We need a removable pin that joins a gearbox's torque arm to the frame. It passes through two lugs, each 20 thick with a reamed bore of 32, whose inner faces are 86 apart. Between them sits a rubber bush with a steel sleeve, 32 bore and 80 long, which may lie anywhere in the gap.

The load is 22 kN across the pin, and 32 kN at a start, reversing each time the cart changes direction. The pin must not turn or creep out. The inboard lug has two M8 threads, 28 either side of the bore's axis, and a flat face 100 wide. Past the outboard lug there are only 27 to a wall, so the pin goes in and out from the inboard side.

A fitter changes it under the cart with hand tools. Sixty a year.

Bending settles the steel. With 32 kN spread over the 80 mm sleeve and held at the lugs' middles, 106 mm apart, the moment is 16,000 × (53 − 20) = 530 N m. On 32 mm diameter that is about 165 MPa, reversing. Mild steel would leave little in hand, so the pin is quenched and tempered 42CrMo4.

The shank is ground to 31.97 mm: it slides in by hand and has little play to hammer. It is 130 mm long, 4 mm more than the stack of lugs and gap, so its 2 mm chamfer lies outside the bore. Right beside the head, where it hardly bends, the shank has a relief 2.5 mm wide and 0.3 mm deep. A grinding wheel can't cut a sharp corner, and without the relief the radius left there would ride on the bore's edge, only 0.015 mm from the shank, and hold the head off the lug. The relief's own corner radius may be 0.3 mm at most, or it would ride on the bore's edge too.

A head 78 mm across and 12 mm thick is turned in one piece with it. Two 9 mm holes take M8 screws into the inboard lug, which stop both turning and creeping without a groove or cross hole in the loaded shank.

With a plain head, a pin that has rusted or fretted fast couldn't be drawn with hand tools: the head lies flat on the lug and offers no grip, and the 23 mm between the pin's far end and the wall leave no room to drive it out. So the head has two M8 threads right through it, 28 mm from the axis and a quarter turn from the 9 mm holes. Screws turned in there bear on the lug's plain face and push the head off it.

CAD program (CadQuery, mm):

```python
"""Arm pin."""

import cadquery as cq

HOLE = {3: 3.4, 4: 4.5, 5: 5.5, 6: 6.6, 8: 9, 10: 11, 12: 13.5, 16: 17.5, 20: 22, 24: 26}  # ISO 273, medium
ARM_BUSH = (32, 90, 80)
LUG_T = 20
LUG_PLAY = 3
LUG_REACH = ARM_BUSH[2] / 2 + LUG_PLAY + LUG_T
ARM_PIN_HEAD, ARM_PIN_PLAY, ARM_PIN_SCREWS = (78, 12), 0.03, [(0, -28), (0, 28)]
ARM_PIN_JACKS = [(-28, 0), (28, 0)]  # M8 threads: screws in them push the head off the lug
ARM_PIN_RELIEF = (2.5, 0.3)  # width and depth, for the grinding wheel; its corner radius is 0.3 at most

ARM_PIN_L = 2 * LUG_REACH + 4
ARM_PIN_D = ARM_BUSH[0] - ARM_PIN_PLAY
RELIEF_D = ARM_PIN_D - 2 * ARM_PIN_RELIEF[1]
ARM_PIN_OUTLINE = [(0, -ARM_PIN_L), (ARM_PIN_D / 2, -ARM_PIN_L), (ARM_PIN_D / 2, -ARM_PIN_RELIEF[0]),
                   (RELIEF_D / 2, -ARM_PIN_RELIEF[0]), (RELIEF_D / 2, 0), (ARM_PIN_HEAD[0] / 2, 0),
                   (ARM_PIN_HEAD[0] / 2, ARM_PIN_HEAD[1]), (0, ARM_PIN_HEAD[1])]

pin = (
    cq.Workplane("XZ")
    .polyline(ARM_PIN_OUTLINE)
    .close()
    .revolve(360, (0, 0, 0), (0, 1, 0))
    .faces("<Z").edges().chamfer(2)
    .faces(">Z").edges().chamfer(1)
    .faces(">Z").workplane(origin=(0, 0, 0))
    .pushPoints(ARM_PIN_SCREWS).hole(HOLE[8], ARM_PIN_HEAD[1])
    .pushPoints(ARM_PIN_JACKS).hole(8, ARM_PIN_HEAD[1])
)

result = pin
```
